On the rotor of a servo motor, sixteen magnets are glued to a steel core 69 mm across, in two rows of eight. The second row is turned 7.5° from the first, which keeps the motor from cogging, so the pitch must be right without a separate jig. I need the piece that sets it.

Each magnet is 25 wide with parallel sides, 32 long, and reaches from radius 34.55 to 40.1. There is 1 mm between the rows. Afterwards glass tape is wound over each row; between two magnets it runs straight across, 38.5 from the axis at its lowest.

The piece stays in the motor, at up to 4,000 rpm and about 100 °C. It must not lead magnetic flux from one magnet to the next. One per motor, 20,000 a year.

Steel would short the magnets' flux and machining so many small fingers would be dear, so this is moulded in PA6-GF30. It parts on one face of its ring.

The ring is 1 mm thick and fills the space between the rows. Its bore is 69.2, an easy slide over the core, and its outside is 75.

Eight fingers stand on each face, 8 mm long, one for each gap between magnets. The magnets' sides are parallel, so the gap widens outward. The fingers follow it, from about 1.5 mm at the root to 3.5 mm at the top, with 0.05 mm of play on each side at the ring; their draft of 0.6° opens it to 0.13 mm at their ends. The fingers on the second face are turned by 7.5°, which builds the shift into the part.

They end at radius 37, below the tape's 38.5, so the tape pulls on the magnets and not on the plastic. 8 mm is enough to guide a 32 mm magnet while its glue sets, as long as its end is held flat against the ring, which squares it. On the fingers alone it could lean by 0.18 mm in 8, or 0.7 mm over its length. The spacer itself is glued in place.

The part in CadQuery (millimetres):

```python
"""Magnet spacer. Lies between the two rows. Its fingers stand between the magnets and set their pitch, and the skew from one side to the other."""

from math import cos, radians, sin
import cadquery as cq

RESIN_DRAFT = 0.5
POLES, SKEW = 8, 7.5
CORE_D = 69
MAGNET_W = 25
SPACER_D, SPACER_T, SPACER_PLAY, FINGER_TOP, FINGER_L = 75, 1, 0.2, 37, 8


def flank(r):
    return (r * sin(radians(180 / POLES)) - MAGNET_W / 2 - SPACER_PLAY / 4) / cos(radians(180 / POLES))


root = (CORE_D + SPACER_PLAY) / 2
outline = (
    cq.Sketch()
    .polygon([
        (root, -flank(root)),
        (FINGER_TOP, -flank(FINGER_TOP)),
        (FINGER_TOP, flank(FINGER_TOP)),
        (root, flank(root)),
        (root, -flank(root)),
    ])
    .vertices(">X")
    .fillet(0.3)
)
upper = cq.Workplane("XY").placeSketch(outline).extrude(FINGER_L, taper=RESIN_DRAFT + 0.1)
lower = upper.mirror("XY").translate((0, 0, -SPACER_T))

spacer = cq.Workplane("XY").circle(SPACER_D / 2).circle(root).extrude(-SPACER_T)
for finger, skew in ((upper, 0), (lower, SKEW)):
    for i in range(POLES):
        angle = skew + 180 / POLES + i * 360 / POLES
        spacer = spacer.union(finger.rotate((0, 0, 0), (0, 0, 1), angle))

result = spacer
```
